- Upright side plate of a plate reader's optical head, one on the left and one on the right. It stiffens the base plate and carries a circuit board tray and the lamp.
- Datum: top of the base plate, in the plane of the two guide shafts; distances run forward from there.
- The base plate is 10 mm thick. Between 45 and 165 mm an opening leaves only a strip 32.5 mm wide on each side.
- Optics of about 5.5 kg (estimate) are centred 240 mm forward.
- A bearing block, 45 mm wide and 75 mm high, stands on the shaft's axis against the outer face.
- The board tray lies 70 mm up, from 28 to 135 mm.
- The lamp's floor, 6 mm thick, ends against the inner face, its underside 98 mm up, from 138 to 172 mm. It carries about 0.5 kg.
- Needed: 400 a year.

The weak place is the strip beside the opening, which all the optics hang on. Flat, it has a second moment of 32.5 x 10³ / 12 = 2700 mm⁴. A plate 8 mm thick and 70 mm high, set on edge along it, has 8 x 70³ / 12 = 229,000 mm⁴, some 84 times as much. That height also puts the board tray directly on the top edge.

At the front the plate rises past the tray, so that the lamp's floor can be screwed to it from outside; it ends at 142 mm. The rear corner of this tower is sloped.

The outline is cut from 6061 plate, then drilled and tapped. Three M4 threads in the lower edge take screws from under the base plate; 8 mm leaves 2 mm of metal on either side of them. Four plain holes join it to the bearing block. Since the edge threads are centred and the other holes go straight through, one form fits both sides.

The part in build123d (millimetres):

```python
"""Cheek, drawn lying flat: x runs to the rear, y upward. The plane of the guide shafts is at x = 140, the top of the base plate at y = 260."""

from build123d import *

def grid(x, y, dx, dy):
    return sorted({(x + i * dx / 2, y + j * dy / 2) for i in (-1, 1) for j in (-1, 1)})


HEAD_TOP = 260
COLUMNS, LIFT = [(-130, 140), (130, 140)], (0, 140)
BLOCK_W = 45
CHEEK_X, CHEEK_T, CHEEK_TOP = COLUMNS[1][0] - BLOCK_W / 2, 8, 330
CHEEK_BOLTS = [(s * (CHEEK_X - CHEEK_T / 2), y) for s in (-1, 1) for y in (-35, 35, 100)]
TRAY_BOLTS = [(s * (CHEEK_X - CHEEK_T / 2), y) for s in (-1, 1) for y in (15, 100)]
BLOCK_SIDE_BOLTS = grid(0, 45, 36, 30)
CASE_LOW = 364
CASE_FLOOR = 6
FLOOR_BOLTS = [(y, CASE_LOW - CASE_FLOOR / 2) for y in (-25, -6)]
PITCH = {3: 0.5, 4: 0.7, 5: 0.8, 6: 0.75, 8: 1.25, 12: 1}  # fine pitch for M6 and M12, coarse for the rest; only M3 and M4 are cut here
CLEAR = {3: 3.4, 4: 4.5, 5: 5.5, 6: 6.6, 8: 8.4}
WAYS = {"+z": (0, 0, 0), "-z": (180, 0, 0), "+x": (0, 90, 0), "-x": (0, -90, 0), "+y": (-90, 0, 0), "-y": (90, 0, 0)}


def at(x, y, z, way="+z", turn=0):
    """A place whose z axis points that way."""
    return Location((x, y, z), WAYS[way]) * Rot(0, 0, turn)


def on(z, points, way="+z"):
    return [at(x, y, z, way) for x, y in points]


def rods(places, d, length):
    """Cylinders that run in from each place, against its z axis."""
    return [place * Solid.make_cylinder(d / 2, length, Plane.XY.offset(-length)) for place in places]


def drilled(places, d, depth):
    """Blind holes that end in the drill's point."""
    point = Solid.make_cone(0, d / 2, 0.3 * d, Plane.XY.offset(-depth - 0.3 * d))
    return rods(places, d, depth) + [place * point for place in places]


def tapped(places, d, depth):
    """Blind threads, drilled three pitches deeper."""
    return rods(places, d, depth) + drilled(places, round(d - PITCH[d], 1), depth + 3 * PITCH[d])


def cut(*tools):
    for tool in tools:
        add(tool, mode=Mode.SUBTRACT)


with BuildPart() as cheek:
    with BuildSketch() as side:
        Polygon((-55, HEAD_TOP), (163, HEAD_TOP), (163, CHEEK_TOP), (2, CHEEK_TOP), (2, 380), (-20, 402), (-55, 402), align=None)
        fillet(side.vertices(), 2)
    extrude(amount=CHEEK_T)
    cut(rods(on(CHEEK_T, [(LIFT[1] + y, HEAD_TOP + z) for y, z in BLOCK_SIDE_BOLTS]), CLEAR[4], CHEEK_T), rods(on(CHEEK_T, FLOOR_BOLTS), CLEAR[3], CHEEK_T))
    cut(tapped([at(y, HEAD_TOP, CHEEK_T / 2, "-y") for x, y in CHEEK_BOLTS if x > 0], 4, 12), tapped([at(y, CHEEK_TOP, CHEEK_T / 2, "+y") for x, y in TRAY_BOLTS if x > 0], 3, 8))

result = cheek.part
```
